Inside a lamp's battery case, a small timer board sits in its own room beside the cells. A part is needed that holds the board down and keeps fingers off it while cells are changed. Datum: centre of the board's top face, z toward the case's lid.

- Board 45 x 13 x 1 mm, resting on two bosses at x = ±13.5, y = 0.
- Tapping screws 2.2 x 6.5 mm go through the board into these bosses: head 4.2 mm across, 1.8 mm high. Pilot holes are 5.2 mm deep; at least 4 mm of thread must hold.
- Switch pins stand 2.2 mm above the board at y = 3.6, from x = -5.3 to 5.3. LED leads come up at x = 8.2.
- The room is 47.3 x 14.5 mm at z = 7.8, slightly larger above.
- The closed lid's underside is at z = 9.3.
- Dry room, no load but handling. Yearly need: 20,000.

One moulded part can both shield the board and clamp it, using the two screws that are there anyway. It is clear PP.

A plate of 46.8 x 14 mm and 1.2 mm thick closes the room with about 0.2 mm of play all round. Its top lies at z = 9.0, so the lid clears it by 0.3 mm. The space under the plate is 7.8 mm high, well above the switch pins.

Two hollow cups reach from the plate down to the board and press it on its bosses. The screws sit at the bottom of the cups, because from the plate's level a 6.5 mm screw would not reach the bosses. The cup floor is 1 mm thick, which leaves 6.5 - 1 - 1 = 4.5 mm of thread in the boss.

The bore is 4.8 mm at the top and 4.5 mm at the floor, and passes the 4.2 mm head. Cups and bores are drafted by 1 degree, so the part leaves a plain two-plate mould.

CAD program (OpenSCAD, mm):

```openscad
/*
Board cover.
*/

$fn = 96;

DRAFT = 1;
ROOM_W = 46.8;
HEAD_L = 14;
BOX_H = 16.5;
LIFT = 0.3;  // play between the cover and the closed lid
BOARD_T = 1;
BOARD_Z = 6.2;
SCREW_X = 13.5;
SCREW_HOLE = 2.4;
COVER_H = BOX_H - LIFT - BOARD_Z - BOARD_T;
COVER_T = 1.2;
CUP_D = 6.8;
CUP_BORE = 4.8;
CUP_FLOOR = 1;

PLATE_Z = COVER_H - COVER_T;
CORNER_R = 1;
FILLET_R = COVER_T / 3;
eps = 0.01;

module plate() {
    hull()
        for (x = [-1, 1], y = [-1, 1])
            translate([x * (ROOM_W / 2 - CORNER_R), y * (HEAD_L / 2 - CORNER_R), PLATE_Z])
                cylinder(h = COVER_T, r1 = CORNER_R, r2 = CORNER_R - COVER_T * tan(DRAFT));
}

// drafted cup with a fillet under the plate
module cup() {
    fillet_x = CUP_D / 2 - FILLET_R * tan(DRAFT) + FILLET_R / cos(DRAFT);
    fillet_z = PLATE_Z - FILLET_R;
    steps = 16;

    rotate_extrude()
        polygon(concat(
            [[0, 0], [CUP_D / 2 - PLATE_Z * tan(DRAFT), 0]],
            [for (i = [0:steps])
                let (a = 180 - DRAFT - i * (90 - DRAFT) / steps)
                [fillet_x + FILLET_R * cos(a), fillet_z + FILLET_R * sin(a)]],
            [[fillet_x, PLATE_Z + eps], [0, PLATE_Z + eps]]
        ));
}

module cup_bore() {
    depth = COVER_H - CUP_FLOOR;

    translate([0, 0, CUP_FLOOR])
        cylinder(
            h = depth + eps,
            r1 = CUP_BORE / 2 - depth * tan(DRAFT),
            r2 = CUP_BORE / 2 + eps * tan(DRAFT)
        );
    translate([0, 0, -eps])
        cylinder(h = COVER_H + 2 * eps, d = SCREW_HOLE);
}

difference() {
    union() {
        plate();

        // cups that clamp the board
        for (x = [-SCREW_X, SCREW_X])
            translate([x, 0, 0])
                cup();
    }

    for (x = [-SCREW_X, SCREW_X])
        translate([x, 0, 0])
            cup_bore();
}
```
